The fixed frame of a sprung wheel unit; 600 a year. Datum: inner face y = 0, wheel axis x = z = 0, z up.

- Top plate at z = 62: M4 at x ±57, y 8, 21, 34 and x 0, y 8, 34. Bottom plate at z = −23: M4 at x ±57, y 12, 30. Both: 4 mm dowels at x ±48, y 21.
- Cover at y = 41: M3 at x ±48, z −15, 55.
- Brackets on y = 0, at z −7.5 and 22.5: M4 at x ±35, ±58; dowels at x ±46.5.
- Cart body on both ends: M5 at y 8, 34, z 0, 15, 30; dowels at y 18, z 24, 49.
- Rising 15 mm inside: a block 74 wide, y 9–40; its 12 mm web, top z = 27; a 54 mm square motor through y = 0; a 66 mm round flange from y = 40.
- Springs: 29.5 mm, at x ±22.5, y 24.5.
- The web ends on a 5 mm pad, 12 × 26, at 4.7 kN.
- Wheel moment: 140 N m.

Every side carries a joint, so the frame is milled all over from aluminium 6061-T6 plate, 136 × 41 × 85 mm. A casting would need the same faces machined.

Two columns, 28 × 41 mm, carry the load and give depth for the threads of the body, brackets and plates. The room between them is 80 mm wide, 3 mm clear of the block on each side. It is open above, below and toward the wheel, so the frame drops over the finished slide.

An 8 mm wall joins the columns on the inner side. Its opening is 58 mm wide and reaches z = 44, which leaves 2 mm round the motor at full rise.

A 12 mm rib hangs between the springs down to z = 47: the web's 27, plus 15 of travel and 5 of pad. It takes 4,700 / (12 × 26) = 15 MPa. Its outer end stops 3 mm short, because the round flange rises to z = 48 and would strike it.

The model, in CadQuery:

```python
"""Box frame. Origin: on the inner face, where the wheel's axis passes."""

import math
import cadquery as cq

TRAVEL = 15  # suspension
PITCH = {2.5: 0.45, 3: 0.5, 4: 0.7, 5: 0.8, 6: 1, 8: 1.25}
DOWEL_IN, DOWEL_FIT, DOWEL_ROOM = 6, 0.02, 1  # pressed so far in, in holes that much deeper
BOX_L = 136
BOX_T = 41
BOX_H = 104
BOX_BELOW = 30  # the bottom plate's underside below the wheel's axis, with the wheel fully down
TOP_T = 12
BOTTOM_T = 7
FRAME_Z, FRAME_H = BOTTOM_T - BOX_BELOW, BOX_H - TOP_T - BOTTOM_T
WALL_T, ROOM_W, RIB_W, RIB_SET_BACK, CORNER_R = 8, 80, 12, 3, 6.5
GAP = 2  # round the motor
TOP_SCREW_X = 57
TOP_SCREW_ROWS = (8, 21, 34)
BOTTOM_SCREW_ROWS = (12, 30)
COVER_SCREW_X, COVER_SCREW_Z = 48, (-15, 55)
MOUNT_ROWS, MOUNT_Z, MOUNT_THREAD = (8, 34), (0, 15, 30), 9  # M5 for the vehicle, in both end faces
DOWEL_ROW, DOWEL_Z, DOWEL_D, DOWEL_DEPTH = 18, (24, 49), 4, 6  # for the vehicle's dowels
BOX_DOWEL_X = 48
FRAME_THREAD, COVER_THREAD = 9, 7
PAD_H = 5
GUSSET_X = 46.5
GUSSET_HOLE_PITCH = 23
GUSSET_HOLE_Z = (22.5, 52.5)
MOTOR_W = 54
RIB_Z = MOTOR_W / 2 + TRAVEL + PAD_H
MOTOR_ARCH = (MOTOR_W + 2 * GAP, MOTOR_W / 2 + TRAVEL + GAP)  # the slot that the motor rises in: width, top
SIDES = (1, -1)
BOX_DOWELS = [(s * BOX_DOWEL_X, TOP_SCREW_ROWS[1]) for s in SIDES]
TOP_SCREWS = [(s * TOP_SCREW_X, y) for s in SIDES for y in TOP_SCREW_ROWS] + [(0, y) for y in TOP_SCREW_ROWS[::2]]
BOTTOM_SCREWS = [(s * TOP_SCREW_X, y) for s in SIDES for y in BOTTOM_SCREW_ROWS]
COVER_SCREWS = [(s * COVER_SCREW_X, z) for s in SIDES for z in COVER_SCREW_Z]
UPRIGHT_HOLES = [(s * GUSSET_HOLE_PITCH / 2, z) for s in SIDES for z in GUSSET_HOLE_Z]
GUSSET_SCREWS = [(s * GUSSET_X + x, z - BOX_BELOW) for s in SIDES for x, z in UPRIGHT_HOLES]
GUSSET_DOWELS = [(s * GUSSET_X, z - BOX_BELOW) for s in SIDES for z in GUSSET_HOLE_Z]


def drilled_depth(d, depth):
    """How deep the tap drill goes under a blind thread."""
    return depth + 3 * PITCH[d]


def turned(*profile):
    """The body of a hole that goes down from the origin."""
    return cq.Workplane("XZ").polyline(profile).close().revolve(360, (0, 0), (0, 1)).val()


def blind_hole(d, depth):
    """A drilled hole with its point."""
    point = d / 2 / math.tan(math.radians(70))
    return turned((0, 0), (d / 2, 0), (d / 2, -depth), (0, -depth - point))


def tapped_hole(d, depth):
    """A blind metric thread."""
    drill, drilled = d - PITCH[d], drilled_depth(d, depth)
    point = drill / 2 / math.tan(math.radians(70))
    return turned(
        (0, 0),
        (d / 2, 0),
        (d / 2, -depth),
        (drill / 2, -depth),
        (drill / 2, -drilled),
        (0, -drilled - point),
    )


def holes(face, points, hole):
    """The same hole at each of a face's points."""
    return face.pushPoints(points).eachpoint(lambda loc: hole.moved(loc), True)


def swapped(points):
    return [(b, a) for a, b in points]


top = FRAME_Z + FRAME_H
frame = cq.Workplane("XY", origin=(0, 0, FRAME_Z)).box(BOX_L, BOX_T, FRAME_H, centered=(True, False, False))

# The room for carrier and springs: open above and below, round a rib for the bump pad
room = cq.Workplane("XZ", origin=(0, BOX_T, 0)).rect(ROOM_W, 2 * BOX_H).extrude(BOX_T - WALL_T)
rib = cq.Workplane("XY", origin=(0, WALL_T, RIB_Z)).box(
    RIB_W, BOX_T - WALL_T - RIB_SET_BACK, top - RIB_Z, centered=(True, False, False)
)
frame = frame.cut(room).union(rib)

# The motor's slot, open below
arch_w, arch_top = MOTOR_ARCH
arch = (
    cq.Workplane("XZ")
    .center(0, arch_top - BOX_H)
    .rect(arch_w, 2 * BOX_H)
    .extrude(-WALL_T)
    .edges("|Y")
    .fillet(CORNER_R)
)
frame = frame.cut(arch)

# Each face's workplane points out of the frame
upper = cq.Workplane("XY", origin=(0, 0, top))
lower = cq.Workplane("YX", origin=(0, 0, FRAME_Z))
inner = cq.Workplane("XZ")
outer = cq.Workplane("ZX", origin=(0, BOX_T, 0))
right = cq.Workplane("YZ", origin=(BOX_L / 2, 0, 0))
left = cq.Workplane("ZY", origin=(-BOX_L / 2, 0, 0))

screw = tapped_hole(4, FRAME_THREAD)
frame = frame.cut(holes(upper, TOP_SCREWS, screw)).cut(holes(lower, swapped(BOTTOM_SCREWS), screw))

dowel = blind_hole(DOWEL_D - DOWEL_FIT, DOWEL_IN + DOWEL_ROOM)
frame = (
    frame.cut(holes(upper, BOX_DOWELS, dowel))
    .cut(holes(lower, swapped(BOX_DOWELS), dowel))
    .cut(holes(inner, GUSSET_DOWELS, dowel))
)

frame = frame.cut(holes(inner, [(x, z) for x, z in GUSSET_SCREWS if abs(x) > ROOM_W / 2], screw))
through = (
    cq.Workplane("XZ")
    .pushPoints([(x, z) for x, z in GUSSET_SCREWS if abs(x) < ROOM_W / 2])
    .circle(4 / 2)
    .extrude(-WALL_T)  # M4, through
)
frame = frame.cut(through)

frame = frame.cut(holes(outer, swapped(COVER_SCREWS), tapped_hole(3, COVER_THREAD)))

mounts = [(y, z) for y in MOUNT_ROWS for z in MOUNT_Z]
mount = tapped_hole(5, MOUNT_THREAD)
frame = frame.cut(holes(right, mounts, mount)).cut(holes(left, swapped(mounts), mount))

mount_dowels = [(DOWEL_ROW, z) for z in DOWEL_Z]
mount_dowel = blind_hole(DOWEL_D, DOWEL_DEPTH)
frame = frame.cut(holes(right, mount_dowels, mount_dowel)).cut(holes(left, swapped(mount_dowels), mount_dowel))

result = frame
```
